Side wall of a hood over two upright motors on a robot's base. Origin at the foot, on the hood's axis; x points to the front, heights are z.

- Inside the foot: a 12 mm thick disc, 220 across, with flats at x = 93.7 and −91.2. M4 threads at z 6: in the front flat at y ±19, and round the rim at −79, −63, −47, 101, 117 and 133°.
- Motors reach z 197; a flat top closes the hood.
- Front: a flat cover, 100 × 145, centred at z 120, held by M3 screws at y −32, 0 and 32, z 102. A 70 × 60 board behind it, centred at z 150, comes out with it. An M5 earth stud sits at y −30, z 85.
- Rear: a fixed panel touches the wall inside. Its sockets, their screws and its vents fill y ±36 up to z 183; sockets and screws stick out, yet the hood must lift off. M3 threads at y ±45, z 54 and 186.
- Handling loads only. 100 a year.

It only encloses, so 1.5 mm sheet steel is enough. One laser-cut strip gets two rolled arcs of radius 112 and four bends, which leave flats 191.5 apart for the cover and the socket panel. Each flat is about 114 wide and takes the 100 mm cover.

The rear has a notch 78 wide and 186 high, open at the foot, so the hood lifts off past the sockets. The strip's ends meet above it, and the butt weld is only 20.5 mm long. The front window, 78 × 70, lets the board through with 4 mm to spare at each side.

A rolled girth is never exact. The foot screws therefore pass through slots 7 long and 4.5 high, which give an M4 screw 1.5 mm either way round the wall. The wall is 206.5 high and clears the motors by 9.5. Holes of 4.2 take clinch nuts for the cover.

The model, in OpenSCAD:

```openscad
// Hood wall.

$fn = 96;
eps = 0.01;

CLEAR_3 = 3.4;
CLEAR_4 = 4.5;
SHEET = 1.5;
SEAM = 0.2;
HOOD_R = 112;
HOOD_H = 208;
HOOD_ARC = 57;
HOOD_BEND_R = 3;
HOOD_LAND = 2;
HOOD_FLAT = (HOOD_R - HOOD_BEND_R - SHEET) * sin(HOOD_ARC) + HOOD_LAND * cos(HOOD_ARC) + HOOD_BEND_R + SHEET;
HOOD_SCREW_ANGLES = [-79, -63, -47];
HOOD_SCREW_Y = 19;
HOOD_SCREW_Z = 6;
HOOD_SLOT = 7;  // the screws' slots and the open notch at the rear take up the error in the rolled wall's girth
PANEL_Z = 120;
FRONT_SCREWS = [for (x = [-32, 0, 32]) [x, -18]];
WINDOW_W = 78;
WINDOW_R = 4;
FRONT_WINDOW_H = 70;
REAR_NOTCH_H = 186;
REAR_SCREWS = [for (x = [-45, 45], y = [-66, 66]) [x, y]];
CLINCH_D = 4.2;
BOARD_Y = 30;
HOOD_EARTH = [-30, -35];

function polar(r, angle) = [r * cos(angle), r * sin(angle)];

function arc(r, from, to, steps) =
    [for (i = [0:steps]) polar(r, from + (to - from) * i / steps)];

// A barrel with two flats: each arc runs through a short land and a bend into the flat.
module hood_outline(inset = 0) {
    way = 90 - HOOD_ARC;
    bend_r = HOOD_BEND_R + SHEET;
    bend_centre = polar(HOOD_R - bend_r, way) + polar(HOOD_LAND, -HOOD_ARC);
    quarter = concat(
        [[0, 0]],
        arc(HOOD_R - inset, 90, way, 57),
        [for (p = arc(bend_r - inset, way, 0, 12)) bend_centre + p],
        [[HOOD_FLAT - inset, 0]]
    );
    hull()
        for (x = [0, 1], y = [0, 1])
            mirror([x, 0]) mirror([0, y]) polygon(quarter);
}

// Cuts a profile through the sheet, inward from a face at distance r along angle.
module wall_cut(r, angle, y, z, depth) {
    rotate([0, 0, angle])
        translate([r, y, z])
            rotate([90, 0, 90])
                translate([0, 0, -depth - eps])
                    linear_extrude(depth + 2 * eps)
                        children();
}

module window(height) {
    offset(r = WINDOW_R)
        square([WINDOW_W - 2 * WINDOW_R, height - 2 * WINDOW_R], center = true);
}

module holes(points, d) {
    for (p = points)
        translate(p) circle(d = d);
}

module screw_slot() {
    hull()
        for (side = [-1, 1])
            translate([side * (HOOD_SLOT - CLEAR_4) / 2, 0]) circle(d = CLEAR_4);
}

difference() {
    linear_extrude(HOOD_H - SHEET) hood_outline();
    translate([0, 0, -eps]) linear_extrude(HOOD_H) hood_outline(SHEET);

    // front flat
    wall_cut(HOOD_FLAT, 0, 0, PANEL_Z, SHEET) {
        translate([0, BOARD_Y]) window(FRONT_WINDOW_H);
        holes(FRONT_SCREWS, CLINCH_D);
        holes([HOOD_EARTH], 5);
    }

    // rear flat
    wall_cut(HOOD_FLAT, 180, 0, PANEL_Z, SHEET) {
        translate([0, -PANEL_Z]) window(2 * REAR_NOTCH_H);
        holes(REAR_SCREWS, CLEAR_3);
    }

    // hood screws
    for (half = [0, 180], angle = HOOD_SCREW_ANGLES)
        wall_cut(HOOD_R, half + angle, 0, HOOD_SCREW_Z, 2 * SHEET) screw_slot();
    for (side = [-1, 1])
        wall_cut(HOOD_FLAT, 0, side * HOOD_SCREW_Y, HOOD_SCREW_Z, 2 * SHEET) screw_slot();

    // butt weld
    translate([-HOOD_FLAT - 2 * SHEET, -SEAM / 2, -eps])
        cube([4 * SHEET, SEAM, HOOD_H]);
}
```
